A pool robot's handle swings on two of these pins, which also slide along slots to shift the handle. Taking the handle arm's inner face as zero and measuring inward, a rubber ring of 13.4 mm bore fills the first 7.5 mm, the slotted wall follows from 7.5 to 10 mm with a slot 14.6 mm high, and a latch comb with notches 11.1 mm wide reaches from 14 to 21 mm, leaving 19.2 mm in diameter free before it. The arm brings a hexagon key, 8.4 mm across flats and 11 mm long, with a 4.2 mm thread-forming screw through its middle that ends 20 mm in; each pin lifts 125 N, must not pull out through the slot, and turns with the arm in wet, sandy surroundings. Yearly need: 60,000.

The pin slides, turns and takes a thread, all wet, which suits acetal. It is moulded, parted under its head, with the core forming socket and screw hole.

From the arm inward it has three steps. A 14 mm shank passes ring and slot. An 18 mm head, from 10 to 13.5 mm, bears behind the slotted wall and can't pass the 14.6 mm slot. A 10.5 mm nose then lies in the comb's notch with 0.3 mm a side.

The hexagonal socket, 8.6 mm across flats, makes the pin turn with the arm, so the rubber ring's squeeze sets the friction. The screw bites beyond the socket, in head and nose, where at least 3.5 mm of wall surrounds its hole.

The load acts 8.75 mm from the arm: 125 × 8.75 = 1,094 N mm on a hollow section of about 222 mm³ gives 5 MPa, far below what acetal bears.

The model, in build123d:

```python
"""Pivot pin."""

from functools import cache
from math import acos, cos, radians, sin, sqrt, tan
from build123d import *

DRAFT = 0.6
PLAY = 0.3
PILOT = {2.9: 2.3, 3.5: 2.7, 4.2: 3.3}  # cored holes for thread-forming screws
PIN_D = 14
SHOULDER_X = 166.5
PIN_HEAD_D = 18
PIN_HEAD_X = (153, 156.5)
PIN_NOSE_D = 10.5
PIN_SOCKET = (8.4, 11)
COMB_X = (143, 145.5, 155.3)


def slope(length, draft=DRAFT):
    return abs(length) * tan(radians(draft))


def polar(r, angle, centre=(0, 0)):
    return centre[0] + r * cos(radians(angle)), centre[1] + r * sin(radians(angle))


def hexagon(flats):
    return [polar(flats / sqrt(3), 60 * k) for k in range(6)]


def contour(corners, grow=0):
    """Lines and arcs round corners (u, v, radius), set out by grow."""
    points = [Vector(*c[:2]) for c in corners]
    turn = 1 if sum(a.cross(b).Z for a, b in zip(points, points[1:] + points[:1])) > 0 else -1
    bends = []
    for k, corner in enumerate(corners):
        into, out = (points[k] - points[k - 1]).normalized(), (points[(k + 1) % len(points)] - points[k]).normalized()
        normals = Vector(into.Y + out.Y, -into.X - out.X) * turn
        point = points[k] + normals * (grow / (1 + into.dot(out)))
        if len(corner) < 3 or not corner[2]:
            bends.append([point])
            continue
        r = max(corner[2] + (grow if into.cross(out).Z * turn > 0 else -grow), 0.25)
        half = acos(into.dot(out)) / 2
        bends.append([point - into * r * tan(half), point + (out - into).normalized() * r * (1 / cos(half) - 1), point + out * r * tan(half)])
    runs = [run for a, b in zip(bends, bends[1:] + bends[:1]) for run in (a, [a[-1], b[0]]) if len(run) > 1]
    return [[(p.X, p.Y) for p in run] for run in runs]


def point(axis, u, v, w):
    return Vector({"x": (w, u, v), "y": (u, w, v), "z": (u, v, w)}[axis])


def lofted(axis, *levels):
    """A solid along an axis, ruled between outlines: each level is (outline, place on the axis)."""
    edge = lambda run: Edge.make_line(*run) if len(run) == 2 else Edge.make_three_point_arc(*run)
    rings = [[[point(axis, *p, w) for p in run] for run in outline] for outline, w in levels]
    faces = [Face(Wire([edge(run) for run in ring])) for ring in (rings[0], rings[-1])]
    for lower, upper in zip(rings, rings[1:]):
        for a, b in zip(lower, upper):
            if len(a) == 2 and abs((a[1] - a[0]).cross(b[0] - a[0]).normalized().dot(b[1] - a[0])) < 1e-8:
                faces.append(Face(Wire.make_polygon([*a, *b[::-1]])))
            else:
                faces.append(Shell.make_loft([Wire([edge(a)]), Wire([edge(b)])], ruled=True).face())
    return Solid(Shell(faces))


def stepped(axis, corners, *levels):
    """One outline, set out by a size at each level: (grow, place on the axis)."""
    return lofted(axis, *[(contour(corners, grow), w) for grow, w in levels])


def pad(axis, corners, root, tip, draft=DRAFT, grow=0):
    """An extrusion that narrows from root to tip."""
    return stepped(axis, corners, (grow, root), (grow - slope(tip - root, draft), tip))


def turned(profile, axis="z", at=(0, 0)):
    """A profile of (radius, place on the axis), revolved."""
    face = Face(Wire.make_polygon([point(axis, at[0] + r, at[1], w) for r, w in profile]))
    return Solid.revolve(face, 360, Axis(point(axis, *at, 0), point(axis, 0, 0, 1)))


def pilot(axis, at, screw, mouth, floor):
    """The cored hole of a thread-forming screw, with its lead-in."""
    r, way = PILOT[screw] / 2 + 0.05, 1 if floor > mouth else -1
    return turned([(0, mouth), (r + 0.4, mouth), (r, mouth + 0.5 * way), (r - slope(floor - mouth, 0.52), floor), (0, floor)], axis, at)


def join(*features):
    add(list(features), clean=False)


def cut(*features):
    add(list(features), clean=False, mode=Mode.SUBTRACT)


ORIGIN = (0, 0)


@cache
def make_pivot_pin():
    """The head bears behind the slot, and its nose lies between the comb's teeth. The arm's inner face is at z = 166.5, and inward is toward -z."""
    (x0, x1), (flats, depth), r, head, nose, tip = PIN_HEAD_X, PIN_SOCKET, PIN_D / 2, PIN_HEAD_D / 2, PIN_NOSE_D / 2, COMB_X[1] + 0.5
    floor = SHOULDER_X - depth - PLAY
    with BuildPart() as pin:
        join(turned([(0, tip), (nose - 0.6, tip), (nose - 0.06, tip + 0.6), (nose, x0), (head - 1.5, x0), (head - 0.05, x0 + 1.5), (head, x1), (r, x1), (r - 0.1, SHOULDER_X - 0.4), (r - 0.5, SHOULDER_X), (0, SHOULDER_X)]))
        cut(pad("z", hexagon(flats + 0.2), SHOULDER_X, floor), pilot("z", ORIGIN, 4.2, floor, tip))
    return pin.part


result = make_pivot_pin()
```
